Your part is the jaw that the thumb presses to open a small spring clip. It sits between the ears of a fixed jaw, which are 5.8 mm apart inside, and turns on a 1.2 mm rivet.

From the pivot axis: the ears end 5.5 mm in front and 5.5 mm behind, the nose is at 20 mm, and the fixed jaw has four teeth, 1.8 mm apart and 0.9 mm high, with their tips from 11.3 to 16.7 mm. Round the rivet go a bush 4.6 mm long and a spring coil 4.5 mm wide, with an outer radius of 3.4 mm. All of this must fit inside your part. One spring leg pushes on it behind the pivot, closing it with 66 N mm when shut and 142 N mm when open by 28.7 degrees.

The thumb should need no more than 20 N, and the pad must not be sharp or slippery. Hot solder and flux are close by. Quantity: 200,000 a year.

The thumb's limit fixes the lever: 142 N mm at 20 N needs at least 7.1 mm. I put the pad's centre 9.5 mm behind the pivot, and the thumb then feels 15 N at full opening.

The jaw is 0.4 mm DC01 strip, blanked with its teeth, formed to a channel, trimmed and nickel plated. It is 5.6 mm wide outside, which leaves 0.1 mm beside each ear, and 4.8 mm inside, which takes the 4.6 mm bush with a little play. Cheeks rise to 5.8 mm above the back, round a pivot 3.9 mm up, so the floor clears the coil by 0.1 mm. Both 1.3 mm pivot holes are pierced together after forming, so they line up.

The pad is a round dish 6.5 mm across, with its rim turned away from the thumb. Its rounded outer edge is kind to the thumb, and a hollow 0.35 mm deep keeps the thumb from sliding off. Its five teeth are half a pitch out of step with the fixed jaw's four, so they mesh.

The part in CadQuery (millimetres):

```python
"""Moving jaw. x runs from the pivot axis to the nose, z from the jaw's back (the thumb's side) toward its teeth; the pivot axis is at z = 3.9."""

import cadquery as cq

JAW_T, JAW_R, JAW_L, NOSE_R, PIVOT_Z, BITE = 0.4, 1.2, 20, 1.1, 3.9, 7
MOVING_W = 5.6
THROAT_W = 4.6
NOSE_W = 3.4
EAR_BACK, EAR_FRONT, EAR_R, WINDOW_END, THROAT_AT, WALL_H = -5.5, 5.5, 2.3, 8, 9.5, 2
CHEEK_BACK, CHEEK_FRONT, CHEEK_H, HEEL_H = -2.5, 4, 5.8, 2.8
TEETH, TOOTH_PITCH, TOOTH_H, TOOTH_PLAY = 5, 1.8, 0.9, 0.1  # the spring closes the teeth's play
PAD_D, PAD_AT, PAD_H, DISH_R, DISH_DEPTH = 6.5, -9.5, 2, 4, 0.35
RIVET_HOLE = 1.3


def jaw_form(rows, inset):
    """What a jaw's outside (inset 0) or its inside encloses: rows of (x, width, corner radius), then the taper to the nose."""
    sections = [
        cq.Sketch()
        .rect(width - 2 * inset, 4 * PIVOT_Z - 2 * inset)
        .vertices()
        .fillet(r - inset)
        .moved(cq.Location(cq.Vector(0, 0, x)))
        for x, width, r in rows + [(THROAT_AT, THROAT_W, JAW_R), (JAW_L - inset, NOSE_W, JAW_R)]
    ]
    return (
        cq.Workplane("YZ", origin=(0, 0, 2 * PIVOT_Z))
        .placeSketch(*sections)
        .loft(ruled=True)
        .faces(">X")
        .edges()
        .fillet(NOSE_R - inset)
    )


def moving_form(inset):
    pad = (
        cq.Workplane("XY", origin=(PAD_AT, 0, inset))
        .circle(PAD_D / 2 - inset)
        .extrude(3 * PIVOT_Z)
        .faces("<Z")
        .edges()
        .fillet(JAW_R - inset)
    )
    dish = cq.Workplane("XY", origin=(PAD_AT, 0, DISH_DEPTH - DISH_R)).sphere(DISH_R + inset)
    return pad.union(jaw_form([(PAD_AT, MOVING_W, JAW_R), (EAR_FRONT, MOVING_W, JAW_R)], inset)).cut(dish)


def bite(phase):
    """A jaw's edge from its ear round its nose: the window, then teeth about the line on which the jaws close."""
    closing = cq.Location(cq.Vector(0, PIVOT_Z - TOOTH_PLAY / 2, 0), cq.Vector(0, 0, 1), -BITE)
    teeth = [(THROAT_AT + n * TOOTH_PITCH / 2, phase * TOOTH_H / 2 * (-1) ** n * (0 < n < 2 * TEETH)) for n in range(2 * TEETH + 1)]
    edge = [(closing * cq.Location(cq.Vector(x, y, 0))).toTuple()[0][:2] for x, y in teeth + [(JAW_L + 1, 0)]]
    return [(EAR_FRONT, WALL_H), (WINDOW_END, WALL_H), *edge, (JAW_L + 1, -1)]


tail = PAD_AT - PAD_D
outline = [
    (tail, PAD_H),
    (tail, -1),
    *bite(-1)[::-1],
    (CHEEK_FRONT, CHEEK_H),
    (CHEEK_BACK, CHEEK_H),
    (EAR_BACK - 1, HEEL_H),
    (EAR_BACK - 1, PAD_H),
]
side = (
    cq.Sketch()
    .polygon(outline + outline[:1])
    .vertices(">Y")
    .fillet(EAR_R)
    .reset()
    .push([(0, PIVOT_Z)])
    .circle(RIVET_HOLE / 2, mode="s")
    .reset()
)

result = (
    moving_form(0)
    .cut(moving_form(JAW_T))
    .intersect(cq.Workplane("XZ").placeSketch(side).extrude(PAD_D, both=True))
)
```
